Design the last intermediate gear of a toy's drive, which turns on a fixed Ø2 steel axle at about 270 rpm and steps down 3.2:1 on its input and 3.4:1 on its output. All gears are module 0.5, 20°. Heights are from the level where the gears stand. The driving pinion, 10 teeth shifted +0.3, lies 10.5 mm away at 2.3 to 4.9 mm height, with its own wheel of 7.9 mm tip radius below it from 0 to 2.3. The driven wheel, 34 teeth shifted −0.3, lies 11 mm away at 5.3 to 8.0 mm; under it a hub of Ø4.8 surrounds its shaft. A clutch limits the driven wheel to 120 mN·m. 200,000 a year.

The ratios and distances call for 32 teeth on the input and 10 on the output, in one acetal moulding with a 2.1 mm bore.

The wheel sits at 2.6 to 4.8 mm, inside the driving pinion's height. Its tips reach 8.4 mm and so clear the shaft's hub at 11 mm by 0.2. Below the wheel there is only a plain Ø4.2 hub, because the neighbour's large wheel turns there; 0.5 mm remains between them.

The pinion runs from 4.8 to 8.3 mm and covers the driven wheel's full width. It carries the most: 120/8.5 = 14 N on 2.7 mm of tooth. With a form factor of 0.25 that is about 40 MPa, against some 65 at which acetal yields. A shift of +0.3 module thickens its roots and leaves only a trace of undercut; none at all would take +0.42.

The bore runs the whole height, which steadies the gear on its axle.

CAD program (FreeCAD, mm):

```python
"""Third gear, about its axle, which runs along y. The level where the gears stand is y = 5.6, and heights grow toward +y."""

import math
import FreeCAD as App
import Part
from FreeCAD import Vector

PLATE = 1.6  # the chassis's floor under the gears
FIT = 0.1  # between pieces that lie in each other
LEAD_IN = 0.3
CHASSIS_Y = 3.6
GEAR_FLOOR = CHASSIS_Y + PLATE
MODULE, PRESSURE_ANGLE, SHIFT, BACKLASH = 0.5, 20, 0.3, 0.06  # the play in the bores opens the last mesh by 0.18, the others by 0.13
PINION_TEETH = 10
THIRD_TEETH = 32
GEAR_Y = GEAR_FLOOR + 0.4  # every gear stands on this level
THIRD_Y = (8.2, 10.4, 13.9)
GEAR_HUB_D = 4.2
AXLE_D = 2
GEAR_BORE = AXLE_D + FIT


def sin(degrees):
    return math.sin(math.radians(degrees))


def cos(degrees):
    return math.cos(math.radians(degrees))


def tan(degrees):
    return math.tan(math.radians(degrees))


def polar(r, angle, y):
    return Vector(r * cos(angle), y, r * sin(angle))


def hole(d, start, end):
    return Part.makeCylinder(d / 2, end - start, Vector(0, start, 0), Vector(0, 1, 0))


def lead_in(d, mouth):
    """The chamfer at the mouth of a bore that runs toward +y from there."""
    return Part.makeCone(d / 2 + LEAD_IN, d / 2 - 0.3, LEAD_IN + 0.3, Vector(0, mouth, 0), Vector(0, 1, 0))


def involute(radians):
    return math.tan(radians) - radians


def tooth_half(teeth, r):
    """Half the angle that a tooth takes up at radius r. Pinions are shifted outward and wheels inward."""
    shift, pitch = SHIFT if teeth <= PINION_TEETH else -SHIFT, MODULE * teeth / 2
    thick = MODULE * (math.pi / 2 + 2 * shift * tan(PRESSURE_ANGLE)) - BACKLASH / 2
    return math.degrees(thick / 2 / pitch + involute(math.radians(PRESSURE_ANGLE)) - involute(math.acos(min(pitch * cos(PRESSURE_ANGLE) / r, 1))))


def toothed(teeth, start, end):
    pitch, pinion = MODULE * teeth / 2, teeth <= PINION_TEETH
    root, tip = pitch - MODULE * (1.25 - SHIFT if pinion else 1.25 + SHIFT), pitch + MODULE * (1.2 if pinion else 0.8)
    low = max(root, pitch * cos(PRESSURE_ANGLE))
    radii, edges = (low, low + 0.4 * (tip - low), tip), []
    for k in range(teeth):
        middle, following = 360 * k / teeth, 360 * (k + 1) / teeth
        rising = [polar(r, middle - tooth_half(teeth, r), start) for r in radii]
        falling = [polar(r, middle + tooth_half(teeth, r), start) for r in reversed(radii)]
        gap = [
            falling[-1],
            polar(root, middle + tooth_half(teeth, low), start),
            polar(root, following - tooth_half(teeth, low), start),
            polar(low, following - tooth_half(teeth, low), start),
        ]
        edges += [Part.Arc(*rising).toShape(), Part.LineSegment(rising[-1], falling[0]).toShape(), Part.Arc(*falling).toShape()]
        edges += [Part.LineSegment(a, b).toShape() for a, b in zip(gap, gap[1:]) if a.distanceToPoint(b) > 1e-6]
    return Part.Face(Part.Wire(edges)).extrude(Vector(0, end - start, 0))


def axle_bore(end):
    return hole(GEAR_BORE, GEAR_Y, end).fuse(lead_in(GEAR_BORE, GEAR_Y))


gear = hole(GEAR_HUB_D, GEAR_Y, THIRD_Y[0]).multiFuse([toothed(THIRD_TEETH, *THIRD_Y[:2]), toothed(PINION_TEETH, *THIRD_Y[1:])])
gear = gear.removeSplitter().cut(axle_bore(THIRD_Y[2])).removeSplitter()

result = gear
Part.show(result)
```
